A toy aircraft's body is open at the front, and this part closes it with the look of a ribbed grille and carries two 3 mm lamps that shine forward. From the body's centre on the floor, nose toward -y, the opening is 55 mm wide from z = 15 to 22.9 with its side walls ending near y = -54.5, and rises to z = 25.3 over the middle 37.6 mm; ribs of the two shells, with rear faces at y = -54.6, stand above z = 25.3 and below z = 14.9 to hold the part without screws. The lamps sit at x = ±23.7, z = 18.8, and have 3.8 mm collars 1 mm thick and 4.2 mm of lens ahead of them; the part may reach y = -66, sees only light knocks, and is needed 100,000 times a year.

With ribs above and below the opening, a flange behind them is enough to hold the part. It is 33 mm wide and 1.3 mm thick, and laps the ribs by 1.3 mm at top and bottom. The ribs stop it going forward, and the side ends bear on the body's walls, so it can't be pushed in.

It is injection moulded in ABS and drawn off forward, which lets the grooves and lamp holes form without slides. Four grooves, 0.85 mm wide and 0.45 mm deep, make the grille. The back is hollowed to leave 1.0 mm under them, so the grille stays light and nearly even in wall. Solid lamp housings beside it would be 3.8 mm deep and 4.9 mm wide between the hollow and each lamp hole, so their front faces would sink and they would hold up every shot while they cool. They are therefore cored from behind too, which leaves 1.4 mm at the front and about 0.8 mm above, below, at the outer end and round the lamp hole. Only 2.25 mm lie between that hole and the outer end, and two walls of 0.8 mm leave the mould's core 0.6 mm of steel there; walls of 1.2 mm would run into each other. The outer end still bears on the body's wall, and the rim round the hole carries the lamp's collar. Where the hole flares, the rim thins to 0.6 mm, which is enough because it holds only the lamp.

Each lamp enters a 3.1 mm hole from behind until its collar stops on the back face. The hole is 0.1 mm loose, so a drop of glue at the collar keeps the lamp from slipping back out. The hole flares to 5 mm at the front as a small reflector.

The model, in build123d:

```python
"""Nose."""

from functools import cache
from build123d import *

SEAM = 15  # height of the seam of body and arms
DRAFT, RIB_DRAFT = 2, 0.7
SHUT_DRAFT = 3  # of the edges of notches and windows, where the mould's halves shut on each other
GAP = 0.1  # between mouldings that nest
WALL = 1.0
NOSE_Y = -63.8
BROW = (19.7, -62.2)
CHEEK = (27.5, -54.5)
LAMP_FACE_Y = -58.3
CHIN_Y = -59.6
ROOF_Z = 35.3
CORNER_R = 1.8
GRILLE_W, GRILLE_TOP, GRILLE_LOW = 37.4, 25.2, 17.2
GROOVES, GROOVE_PITCH, GROOVE_W, GROOVE_DEPTH = 4, 1.9, 0.85, 0.45
LAMP_X, LAMP_Z, LAMP_TOP = 23.7, 18.8, 22.8
FLANGE_W, FLANGE_T, FLANGE_LAP = 33, 1.3, 1.4
LAMP_D = 3
LAMP_L = 4.16
HOUSING_WALL, HOUSING_FRONT = 0.8, 1.4  # what the cores leave of the lamp housings
UP = (Align.CENTER, Align.CENTER, Align.MIN)
DOWN = (Align.CENTER, Align.CENTER, Align.MAX)


def drafted(sketch, z0, z1, draft=DRAFT):
    """A prism from the sketch at z0 that narrows toward z1."""
    with BuildPart() as prism:
        extrude(sketch.moved(Pos(0, 0, z0)), abs(z1 - z0), dir=(0, 0, 1 if z1 > z0 else -1), taper=draft)
    return prism.part


def rib(x0, x1, y0, y1, z0, z1, draft=RIB_DRAFT, corner=0):
    """A block over this rectangle at z0 that narrows toward z1."""
    with BuildSketch() as foot:
        with Locations(((x0 + x1) / 2, (y0 + y1) / 2)):
            Rectangle(abs(x1 - x0), abs(y1 - y0))
        if corner:
            fillet(foot.vertices(), corner)
    return drafted(foot.sketch, z0, z1, draft)


def plan(points, nose_y, tail_y, inset, corner=CORNER_R):
    """A symmetric outline through the half's corners, bowed at nose and tail."""
    with BuildSketch() as outline:
        with BuildLine():
            Polyline(*points)
            Polyline(*[(-x, y) for x, y in points])
            for (x, y), middle in ((points[0], nose_y), (points[-1], tail_y)):
                ThreePointArc((x, y), (0, middle), (-x, y))
        make_face()
        if inset:
            offset(amount=-inset, kind=Kind.INTERSECTION)
        if corner:
            fillet(outline.vertices(), corner - inset / 2)
    face = outline.sketch.face()
    return face if face.normal_at().Z > 0 else -face


def nose_opening():
    with BuildPart() as opening:
        add(rib(-35, 35, NOSE_Y - 5, CHEEK[1], LAMP_TOP + GAP, SEAM - 1, -SHUT_DRAFT))
        add(rib(-GRILLE_W / 2 - GAP, GRILLE_W / 2 + GAP, NOSE_Y - 4, CHEEK[1] - 1, GRILLE_TOP + GAP, SEAM, -SHUT_DRAFT))
    return opening.part


@cache
def nose_skin(inset=0.0):
    """The nose's outer body, or with an inset the room behind its face."""
    back = Plane.XZ.offset(-CHEEK[1] - 2 * bool(inset))
    with BuildSketch(back) as grille:
        with Locations((0, (SEAM + GRILLE_TOP) / 2)):
            Rectangle(GRILLE_W - 2 * inset, GRILLE_TOP - SEAM - 2 * inset)
    with BuildPart() as skin:
        extrude(grille.sketch, 14, taper=RIB_DRAFT)
        add(drafted(plan([BROW, (BROW[0], -40)], NOSE_Y, -39, inset + 0.4, 0), SEAM - 1, GRILLE_TOP + 1, 0), mode=Mode.INTERSECT)
        with BuildSketch(Plane.YZ):
            rise = inset * 1.15
            Polygon((CHIN_Y, SEAM + rise), (NOSE_Y, GRILLE_LOW + rise), (NOSE_Y - 3, GRILLE_LOW + rise), (NOSE_Y - 3, 0), (CHIN_Y + 4, 0), (CHIN_Y + 4, SEAM - 2), align=None)
        extrude(amount=30, both=True, mode=Mode.SUBTRACT)
    return skin.part


def lamp_place(side):
    return Plane.XZ.offset(-CHEEK[1]).location * Pos(side * LAMP_X, LAMP_Z, 0)


back, opening = Plane.XZ.offset(-CHEEK[1]), nose_opening()
with BuildPart() as nose:
    add(nose_skin())
    with BuildSketch(back) as housings:
        with Locations((0, (SEAM + LAMP_TOP) / 2)):
            Rectangle(2 * CHEEK[0], LAMP_TOP - SEAM)
        fillet(housings.vertices().group_by(Axis.Y)[0], 2.2)
        fillet(housings.vertices().group_by(Axis.Y)[-1], 0.6)
    extrude(amount=CHEEK[1] - LAMP_FACE_Y, taper=DRAFT)
    with BuildPart():  # its ends bear on the leaning edges of the top shell's walls
        extrude(housings.sketch, -WALL)
        add(opening, mode=Mode.INTERSECT)
        add(rib(-CHEEK[0] + 1.5 * WALL, CHEEK[0] - 1.5 * WALL, NOSE_Y, 0, 0, ROOF_Z, 0), mode=Mode.SUBTRACT)
    with BuildSketch(back):  # the flange that both shells trap
        with Locations((0, (SEAM + GRILLE_TOP) / 2)):
            RectangleRounded(FLANGE_W, GRILLE_TOP - SEAM + 2 * FLANGE_LAP, 0.5)
    extrude(amount=-FLANGE_T)
    add(nose_skin(WALL + GROOVE_DEPTH), mode=Mode.SUBTRACT)
    with BuildPart(mode=Mode.PRIVATE) as cores:  # they hollow the lamp housings from behind, round a rim for each lamp
        inner, outer = GRILLE_W / 2, CHEEK[0] - HOUSING_WALL
        with BuildSketch(Plane.XZ.offset(-CHEEK[1] - WALL)):
            with Locations(*[(side * (inner + outer) / 2, (SEAM + LAMP_TOP) / 2) for side in (1, -1)]):
                RectangleRounded(outer - inner, LAMP_TOP - SEAM - 2 * HOUSING_WALL, 2.2 - HOUSING_WALL)
        extrude(amount=WALL + CHEEK[1] - LAMP_FACE_Y - HOUSING_FRONT, taper=RIB_DRAFT)
        rim = (LAMP_D + GAP) / 2 + HOUSING_WALL
        with Locations(lamp_place(1), lamp_place(-1)):
            Cone(rim, rim + 0.05, CHEEK[1] - LAMP_FACE_Y, align=UP, mode=Mode.SUBTRACT)
    add(cores.part, mode=Mode.SUBTRACT)
    with BuildPart(mode=Mode.PRIVATE) as grooves:
        with BuildSketch(Plane.XZ.offset(-CHIN_Y + 1)):
            with Locations((0, (GRILLE_LOW + GRILLE_TOP) / 2 + 0.1)), GridLocations(0, GROOVE_PITCH, 1, GROOVES):
                SlotOverall(GRILLE_W - 2, GROOVE_W)
        extrude(amount=5)
        add(drafted(plan([BROW, (BROW[0], -40)], NOSE_Y, -39, 0.4 + GROOVE_DEPTH, 0), SEAM, GRILLE_TOP, 0), mode=Mode.SUBTRACT)
    add(grooves.part, mode=Mode.SUBTRACT)
    with Locations(lamp_place(1), lamp_place(-1)):
        Cylinder((LAMP_D + GAP) / 2, LAMP_L + 1, align=UP, mode=Mode.SUBTRACT)
        with Locations((0, 0, CHEEK[1] - LAMP_FACE_Y)):
            Cone((LAMP_D + GAP) / 2, 2.5, 1.6, align=DOWN, mode=Mode.SUBTRACT)  # reflector

result = nose.part
```
